Armoured cables enter a flameproof aluminium box through M16 × 1.5 glands, and the box's end wall needs a threaded seat for each of its lower ones, welded over an 18 mm hole. The gland has 12 mm of thread and sits on a nylon washer 22 mm across and 1.5 mm thick; IEC 60079-1 asks for at least five full threads. The seat's centre lies 21 mm from the box's outer edge, and the weld needs room there too. Inside pressure reaches 15 bar. 240 a year, used outdoors.

Thread length sets the height. Under the washer 10.5 mm of the gland's thread is left, so a 10 mm boss engages all of its own length: 10 / 1.5 = 6.7 threads, above the five required.

The diameter is 29 mm. That gives the 22 mm washer a flat seat with 3 mm to spare all round and leaves 6.5 mm of wall outside the thread. It also keeps 6.5 mm between boss and box edge for the weld. Pressure pushes on the gland with only 1.5 × π/4 × 16² = 300 N.

It is turned from 6061 bar and parted off, and welds to the box without a change of alloy. The thread is tapped after welding, so heat can't distort it. The outer rim has a 0.5 mm chamfer.

The part in CadQuery (millimetres):

```python
"""Lower gland boss."""

import cadquery as cq

EDGE = 0.5
GLAND_BOSS_D = (36, 29)
GLAND_BOSS_H = 10
ENTRY = 16

d = GLAND_BOSS_D[1]
height = GLAND_BOSS_H
entry_d = ENTRY

result = (
    cq.Workplane("XY")
    .circle(d / 2)
    .extrude(height)
    .faces(">Z")
    .edges()
    .chamfer(EDGE)
    .faces(">Z")
    .workplane()
    .hole(entry_d)
)
```
